A servo motor and its reducer hang under the slide of a welding gantry, inside a box. The box is two corner pieces and a lid, welded together. This is the corner piece on the side of the motor's plug.

- Datum: the box's centre, with z down from the slide's underside. The lid, 240 (x) × 170 (y), closes the box at z = 480. The other corner piece forms the sides at −x and +y.
- The motor is 130 square, with its axis at x = −17, y = 0, and reaches from z = 190 to 420. Its socket faces +x at z = 402.5.
- Two tabs tapped M6 stand inside the −y side at x = ±60, z = 12.5.
- A hand must reach the plug with the box in place.
- The motor's cable, 12 mm thick, runs straight out from the plug through the box's side, past a bought rubber edging for an opening 110 square in 1.5 mm sheet. The edging takes 4 mm off the opening all round.
- The motor's heat must get out.
- 30 a year.

The box carries nothing but itself, so 1.5 mm DC01 is enough, laser-cut and folded once into an L. The long leg is the −y side and the short leg the +x side.

The plug decides the short leg. It gets a window 110 square with corners of radius 20, centred on the socket at z = 402.5. The cable leaves through it too, and the edging leaves 102 mm clear. The motor's side is 70 mm behind the window, which leaves room for fingers and a plug.

Heat leaves through 21 holes of 9 mm in the long leg, in three columns from z = 270 to 440, along the motor and just past it. The short leg has no such holes, since the window already opens it. The price is that spatter can get in there.

Two 7.5 mm holes near the slide take the M6 screws with some play, because a welded box never comes out quite square. Edges are broken by 0.3 for the hands that weld and fit the box; the hand that goes in meets the rubber edging.

The part in CadQuery (millimetres):

```python
"""Y motor cover back."""

import cadquery as cq


def spread(first, last, count):
    return [first + (last - first) * k / (count - 1) for k in range(count)]


SHEET_HOLE = 7.5  # M6 through folded covers
EDGE_BREAK = 0.3  # on the cut edges of sheet and plate that a hand meets
SERVO_STATOR, SERVO_BRAKE, SERVO_ENCODER = 150, 45, 35  # the motor in the box
PLANET_L = 170
HOOD_L = 240
HOOD_W = 170
HOOD_T = 1.5
Y_HOOD_H = 480
HOOD_SCREWS = [(-60, 12.5), (60, 12.5)]
ADAPTER_T = 20  # the plate between the slide and the reducer
HOOD_WINDOW = (110, 110, 20)  # a hand reaches the motor's plug through it
HOOD_PLUG_Z = ADAPTER_T + PLANET_L + SERVO_STATOR + SERVO_BRAKE + SERVO_ENCODER / 2

x, y, t = HOOD_L / 2, HOOD_W / 2, HOOD_T

# the folded sheet, with inside radius t at the bend
cover = (
    cq.Workplane("XY")
    .moveTo(t - x, -y)
    .lineTo(x - 2 * t, -y)
    .tangentArcPoint((x, 2 * t - y), relative=False)
    .lineTo(x, y)
    .lineTo(x - t, y)
    .lineTo(x - t, 2 * t - y)
    .tangentArcPoint((x - 2 * t, t - y), relative=False)
    .lineTo(t - x, t - y)
    .close()
    .extrude(Y_HOOD_H)
)

# plug window
window = cq.Sketch().rect(*HOOD_WINDOW[:2]).vertices().fillet(HOOD_WINDOW[2])
cover = cover.cut(
    cq.Workplane("YZ", origin=(x - t, 0, HOOD_PLUG_Z)).placeSketch(window).extrude(t)
)


def across(edge):
    return edge.geomType() == "LINE" and abs(edge.Length() - t) < 1e-6


# Breaks the edges of the outline and window, on both faces of the sheet
cover = (
    cover.faces()
    .filter(lambda face: any(across(edge) for edge in face.Edges()))
    .edges()
    .filter(lambda edge: not across(edge))
    .chamfer(EDGE_BREAK)
)

# screw holes and vent holes
rows = spread(270, 440, 7)
back = cq.Workplane("XZ", origin=(0, -y, 0))
screw_holes = back.pushPoints(HOOD_SCREWS).circle(SHEET_HOLE / 2).extrude(-t)
vents = (
    cq.Workplane("XZ", origin=(0, -y, 0))
    .pushPoints([(vx, vz) for vx in spread(-78, 78, 3) for vz in rows])
    .circle(9 / 2)
    .extrude(-t)
)

result = cover.cut(screw_holes).cut(vents)
```
